Two cross walls (600 a year) stiffen a pallet vehicle's welded frame between 12 mm side plates 728 mm apart, slotted 12.2 mm wide from height 60 to 110. In mm as (x, height) from the vehicle's middle and datum, it stands on the floor at 31, under covers at 140 and 22 wide rails, screwed down with M5, at (±277, 135); a 25 shaft passes at (134, 98), a chain 28.4 wide over its plates, 31 over its pins and 11.8 high at (76.6, 41.5) and (76.6, 98.5), and three grommets for 30 holes sit at (-270, 108), (-140, 108) and (262, 108). It takes M8 screws at x = 106 and 162 (heights 50, 108), 4 and 24 (48, 100) and 109 (78), M8x1 switches at (344, 55) and (±301.5, 108), M5 screws at (52, 130) and (142, 130), and 3.7 kN from each deck's 10 rib at (±301.5, 118).

Everything that this wall meets lies in its own plane, so it can be one flat plate: 12 mm S235, laser-cut, then drilled and tapped. One drawing with all the holes serves both walls.

A tab at each end enters the side plate's slot by 10 of its 12 mm. That locates the wall for welding and leaves 2 mm for the seam. The lower corners are cut off by 6 mm to pass the seam between floor and side plate.

The deck ribs rest in notches 18 mm wide, 4 mm clear on each side. The contact there is 10 × 12 mm, so 3.7 kN gives 31 MPa, which mild steel takes easily.

The shaft's hole is 36 mm, 5.5 mm clear all round. The upper chain window leaves 5 mm round the strand's plates and 3.7 mm beside its pins, and the lower one is open to the floor. The top edge steps down from 140 to 135 mm for the cover rails, whose M5 threads go 8 mm into the plate's edge.

The model, in CadQuery:

```python
"""Partition."""

from math import pi, sin
import cadquery as cq

PILOT_PLAY = 0.1
CLEAR = {3: 3.4, 4: 4.5, 5: 5.5, 6: 6.6, 8: 9, 10: 11, 12: 13.5}
SHAFT_D = 25
PITCH = 12.7
CHAIN_W = 14.5
CHAIN_H = 11.8
SPROCKET_TEETH = 14
TOOTH_W = 7.2
SPROCKET_R = PITCH / 2 / sin(pi / SPROCKET_TEETH)
DUPLEX_ROWS = 13.92
FOLLOWER_D = 32
FOLLOWER_L = 15
PIN_D = 12
PLATE = 12
FLOOR_Z, FLOOR_T = 23, 8
FLOOR_TOP = FLOOR_Z + FLOOR_T
SIDE_X = 364
TAB_L = 10
PARTITION_TAB = (85, 50)
COVER_Z = 140
RAIL_X, RAIL_W, RAIL_T = 277, 22, 5
GROMMET_HOLE = 30
PARTITION_GROMMETS = [(-270, 108), (-140, 108), (262, 108)]
AISLE_SHAFT_X = 134
AISLE_SHAFT_Z = 98
REDUCER_SCREWS = [(AISLE_SHAFT_X + x, z) for x in (-28, 28) for z in (50, 108)]
GEAR_W = 22
LIFT_SHAFT_Z = 70
CRANK_Z = 88
BLOCK_DEEP = 38
BLOCK_INNER_X = SIDE_X + PLATE - BLOCK_DEEP
CRANK_SPACER = 2
CRANK_GEAR_X = BLOCK_INNER_X - CRANK_SPACER - GEAR_W
PIN_SPACER = (PIN_D + PILOT_PLAY, 20, 5)
BRACKET_SCREWS_Z = (48, 100)
BRACKET_X = {-1: -2, 1: 18}  # front and rear
LIFT_SPROCKET_X = 66
SHAFT_BRACKET_X = 103
SHAFT_BRACKET_SCREW = 78
LIFT_CHAIN_X = LIFT_SPROCKET_X + (TOOTH_W + DUPLEX_ROWS) / 2
RIB_X = CRANK_GEAR_X - PIN_SPACER[2] - FOLLOWER_L / 2
RIB_T = 10
RIB_LOW = 118
PAD_Z = CRANK_Z + FOLLOWER_D / 2
POST_BLOCK = (55, 66, 40)
POST_X = SIDE_X - POST_BLOCK[2] / 2
SHELF_X = 97
SHELF_Z = 116
SHELF_SCREWS = [(-45, 14), (45, 14)]
DECK_PROX_Z = 55
DOWN_PROX_Z = PAD_Z + 4
BOTH = (-1, 1)


def shifted(points, by):
    return [(x + by[0], y + by[1]) for x, y in points]


def mirrored(points):
    """A half outline and its mirror image across x = 0, as one run of corners."""
    return [*points, *((-x, y) for x, y in reversed(points))]


def bracket_screws():
    """The lift brackets' screws in a partition, (x, height)."""
    return [*((x + PLATE / 2, z) for x in BRACKET_X.values() for z in BRACKET_SCREWS_Z), (SHAFT_BRACKET_X + PLATE / 2, SHAFT_BRACKET_SCREW)]


def chain_window(z, height):
    """A rounded opening for the lift chain, to be cut from the partition."""
    return (
        cq.Workplane("XY")
        .center(LIFT_CHAIN_X, z)
        .rect(CHAIN_W + DUPLEX_ROWS + 10, height)
        .extrude(PLATE)
        .edges("|Z")
        .fillet(5)
    )


def make_partition():
    """The lowered decks' ribs rest in its two notches. It is drawn lying flat: y is the height from the vehicle's datum, and z runs through the plate."""
    notch, rail = RIB_X + RIB_T / 2 + 4, RAIL_X - RAIL_W / 2 - 0.5
    outline = mirrored([(SIDE_X - 6, FLOOR_TOP), (SIDE_X, FLOOR_TOP + 6), (SIDE_X, COVER_Z - RAIL_T), (notch, COVER_Z - RAIL_T), (notch, RIB_LOW), (2 * RIB_X - notch, RIB_LOW),
                        (2 * RIB_X - notch, COVER_Z - RAIL_T), (rail, COVER_Z - RAIL_T), (rail, COVER_Z)])
    tabs = cq.Workplane("XY").center(0, PARTITION_TAB[0]).rect(2 * (SIDE_X + TAB_L), PARTITION_TAB[1]).extrude(PLATE)
    rail_screws = (
        cq.Workplane("XZ", origin=(0, COVER_Z - RAIL_T, 0))
        .pushPoints([(s * RAIL_X, PLATE / 2) for s in BOTH])
        .circle(5 / 2)
        .extrude(8)
    )
    return (
        cq.Workplane("XY")
        .polyline(outline)
        .close()
        .extrude(PLATE)
        .union(tabs)
        .cut(chain_window(LIFT_SHAFT_Z + SPROCKET_R, CHAIN_H + 10))
        .cut(chain_window(FLOOR_TOP, 2 * (CHAIN_H + 10)))
        .pushPoints([(AISLE_SHAFT_X, AISLE_SHAFT_Z)])
        .circle((SHAFT_D + 11) / 2)
        .cutBlind(PLATE)
        .pushPoints(PARTITION_GROMMETS)
        .circle(GROMMET_HOLE / 2)
        .cutBlind(PLATE)
        .pushPoints([*REDUCER_SCREWS, *bracket_screws()])
        .circle(CLEAR[8] / 2)
        .cutBlind(PLATE)
        .pushPoints([(POST_X, DECK_PROX_Z), *((side * RIB_X, DOWN_PROX_Z) for side in BOTH)])
        .circle(8 / 2)
        .cutBlind(PLATE)
        .pushPoints(shifted(SHELF_SCREWS, (SHELF_X, SHELF_Z)))
        .circle(5 / 2)
        .cutBlind(PLATE)
        .cut(rail_screws)
    )


result = make_partition()
```
